The middle of a robot's forearm is a hollow piece, 203 mm long, between the elbow casting and the front casting. Please design it; we build 300 arms a year.

Both castings end in the same outline: a 106 mm square, each side bulged outward by 4.5 mm. Yours should run flush with it. Four M6 tie rods pull the castings together through your part, 39 mm from the centre both ways. Each casting also has two 4 mm pins, one round and one diamond-shaped, standing out 6 mm, 46 mm above the centre and 46 mm to either side.

The cable harness runs down the middle. At the front end a 34 mm round motor end, centred 32 mm below the axis, comes 7 mm in, and its plugs reach 11 mm further. Worst loads are 390 N m of bending and 70 N m of twist. Keep it light, and expect splashes.

Nothing changes along the length, so the piece is an extrusion of its own in 6063-T6, sawn 2 mm over at each end and milled to 203 mm. The die gives the bulged outline, the open middle and the rod holes in one pass.

The wall is 4 mm. A square tube of this size has a section modulus of about 55,000 mm³, so 390 N m makes roughly 7 MPa. Stiffness and a sound joint matter more than strength here.

Each corner has a lug around a 7 mm hole, which clears the M6 rod and saves drilling 203 mm deep. The lugs also carry the clamping force straight from casting to casting. About 4 kN in each rod keeps the joints closed under full bending.

Both ends are milled, since the joint faces set the arm's straightness, and get two 4.02 mm reamed holes, 6.5 mm deep, for the pins. Paint covers the outside, but not the joint faces. Bare metal on metal can let splashes creep in towards the motor's plugs, so each joint gets a thin film of flange sealant when the arm is put together, over the whole face and so round each rod hole too. It is a kind that doesn't set: the rods squeeze it out until metal meets metal, and the joint can still be parted, then wiped and coated afresh.

The part in FreeCAD (millimetres):

```python
"""Forearm tube. X runs from the elbow casting to the front casting, and Z up. The origin is on the elbow's axis:
the tube lies from X = 117 to 320, with its centre line at Y = 0, Z = 35."""

import math
import FreeCAD as App
import Part
from FreeCAD import Vector

X = Vector(1, 0, 0)
SIDES = (1, -1)
FORE_RISE = 35
FORE_HALF, FORE_CROWN = 53, 4.5
TUBE_X = 117
WAIST_X = (320, 469)
DRILL_POINT = math.tan(math.radians(20)) / 2  # of the diameter
PRESS = 0.02  # a pin's hole is this much under size where the pin is pressed in, and over size where it slides, as here


def square(half_a, half_b):
    return [(a * half_a, b * half_b) for a in SIDES for b in SIDES]


def reamed(mouth, way, d, depth):
    """A reamed hole with its drilled pilot; way points out of the metal."""
    into = way * -1
    pilot = round(d) - 0.2
    ream = Part.makeCylinder(d / 2, depth, mouth, into)
    drill = Part.makeCylinder(pilot / 2, 1, mouth + into * depth, into)
    point = Part.makeCone(pilot / 2, 0, pilot * DRILL_POINT, mouth + into * (depth + 1), into)
    return ream.multiFuse([drill, point])


TUBE_WALL = 4
TIE_AT = 39
LUG_R = 9
TUBE_DOWEL_AT = 46
DOWEL_D, DOWEL_LENGTH = 4, 12
TIES = [(a, FORE_RISE + b) for a, b in square(TIE_AT, TIE_AT)]
LENGTH = WAIST_X[0] - TUBE_X


def forearm_section(wall=0.0):
    """An outline of four arcs. With wall: the room inside it."""
    turn = 2 * math.atan(FORE_CROWN / FORE_HALF)
    half = FORE_HALF - wall / (math.sin(turn) + math.cos(turn))
    crown = FORE_HALF + FORE_CROWN - wall

    def spot(y, z):
        return Vector(TUBE_X, y, FORE_RISE + z)

    sides = [
        Part.Arc(spot(-half, -half), spot(0, -crown), spot(half, -half)),
        Part.Arc(spot(half, -half), spot(crown, 0), spot(half, half)),
        Part.Arc(spot(half, half), spot(0, crown), spot(-half, half)),
        Part.Arc(spot(-half, half), spot(-crown, 0), spot(-half, -half)),
    ]
    return Part.Face(Part.Wire([side.toShape() for side in sides]))


def lug(a, b):
    """A rounded bar around a tie rod, reaching out past the tube's corner."""
    size = 4 * LUG_R
    y = a + math.copysign(LUG_R, a) - size / 2
    z = b + math.copysign(LUG_R, b - FORE_RISE) - size / 2
    bar = Part.makeBox(LENGTH, size, size, Vector(TUBE_X, y, z))
    return bar.makeFillet(LUG_R, [e for e in bar.Edges if e.BoundBox.XLength > LENGTH / 2])


def tube_void():
    """The inside of the forearm tube: a lug in each corner carries a tie rod."""
    room = forearm_section(TUBE_WALL).extrude(X * LENGTH)
    return room.cut([lug(a, b) for a, b in TIES])


def tube_blank():
    tube = forearm_section().extrude(X * LENGTH).cut(tube_void())
    return tube.cut([Part.makeCylinder(7 / 2, LENGTH, Vector(TUBE_X, a, b), X) for a, b in TIES])


# Both milled faces stay free of paint, and get a film of flange sealant that doesn't set when the arm is put together
TUBE_CUTS = [
    reamed(Vector(u, side * TUBE_DOWEL_AT, FORE_RISE + TUBE_DOWEL_AT), way, DOWEL_D + PRESS, DOWEL_LENGTH / 2 + 0.5)
    for u, way in ((TUBE_X, X * -1), (WAIST_X[0], X))
    for side in SIDES
]

result = tube_blank().cut(TUBE_CUTS)
Part.show(result)
```
